The second pinion of a rack drive turns freely and keeps the housing square to the rack. It needs a shaft, 400 a year.

Measure from the middle of the pinion. The shaft runs in two bronze bushes of 5 mm bore, set in the housing plates. The plates' outer faces are at ±8.05 mm, before the scatter of sheet and coating. The pinion has a 5 mm bore and an M3 × 3 set screw at its middle, whose tip should bear 2 mm from the axis. The shaft goes in from one side. On the other side a round nut, M3 and 6 mm long, keeps it in.

Nothing on the shaft may clamp the plates, or the pinion stops turning. The rack pushes the pinion sideways with up to 125 N. Outside the plates, neighbouring hardware begins 7.8 mm from the axis.

The nut must tighten on the shaft and leave the housing free. So the 4.95 mm shank ends in a shoulder at 8.3 mm, and the head's underside lies at the same distance on the other side. That leaves 0.25 mm outside each plate for sheet and coating to vary.

It is turned from stainless 303. Shank and thread are cut in one chucking, which keeps the nut's seat square to the axis. A relief of 2.3 mm diameter and 1.5 mm length lets the thread run out before the shoulder. The M3 end is 8 mm long, enough for the 6 mm nut.

The head is 10.5 mm wide, domed and 2.5 mm high, and stays 2.5 mm clear of the neighbouring hardware. A milled flat, 5 mm long and 2 mm from the axis, takes the pinion's set screw.

CAD program (build123d, mm):

```python
"""Idler shaft. Origin in the middle of the pinion; the round nut seats on the shoulder."""

from build123d import *

EDGE = 0.3
SHAFT_BORE = 5
SHAFT_D = SHAFT_BORE - 0.05
FLAT_R, FLAT_L = 2, 5
RACK_W = 10
PLATE_T = 3
GAP = RACK_W + 0.1
OUTSIDE = GAP / 2 + PLATE_T
IDLER_HEAD_D, IDLER_HEAD_RIM, IDLER_HEAD_L, IDLER_HEAD_TOP_D = 10.5, 0.8, 2.5, 4
IDLER_SHOULDER, IDLER_THREAD_L = OUTSIDE + 0.25, 8  # head and round nut stay clear of the thickest anodised plates
RELIEF_D, RELIEF_L = 2.3, 1.5  # behind the M3 threads


def flat_cutter():
    """What is milled off a shaft for a set screw that comes along +x."""
    with BuildPart() as flat:
        with Locations((FLAT_R, 0, 0)):
            Box(SHAFT_BORE, 2 * SHAFT_BORE, FLAT_L, align=(Align.MIN, Align.CENTER, Align.CENTER))
    return flat.part


R, H, s = SHAFT_D / 2, IDLER_HEAD_D / 2, IDLER_SHOULDER
top, end = -s - IDLER_HEAD_L, s + IDLER_THREAD_L
with BuildPart() as shaft:
    with BuildSketch(Plane.XZ):
        with BuildLine():
            Polyline((H, -s - IDLER_HEAD_RIM), (H, -s), (R, -s), (R, s - EDGE), (R - EDGE, s), (RELIEF_D / 2, s), (RELIEF_D / 2, s + RELIEF_L),
                     (1.5, s + RELIEF_L), (1.5, end - 0.4), (1.1, end), (0, end), (0, top), (IDLER_HEAD_TOP_D / 2, top))
            TangentArc((IDLER_HEAD_TOP_D / 2, top), (H, -s - IDLER_HEAD_RIM), tangent=(1, 0))
        make_face()
    revolve(axis=Axis.Z)
    add(flat_cutter(), mode=Mode.SUBTRACT)

result = shaft.part
```
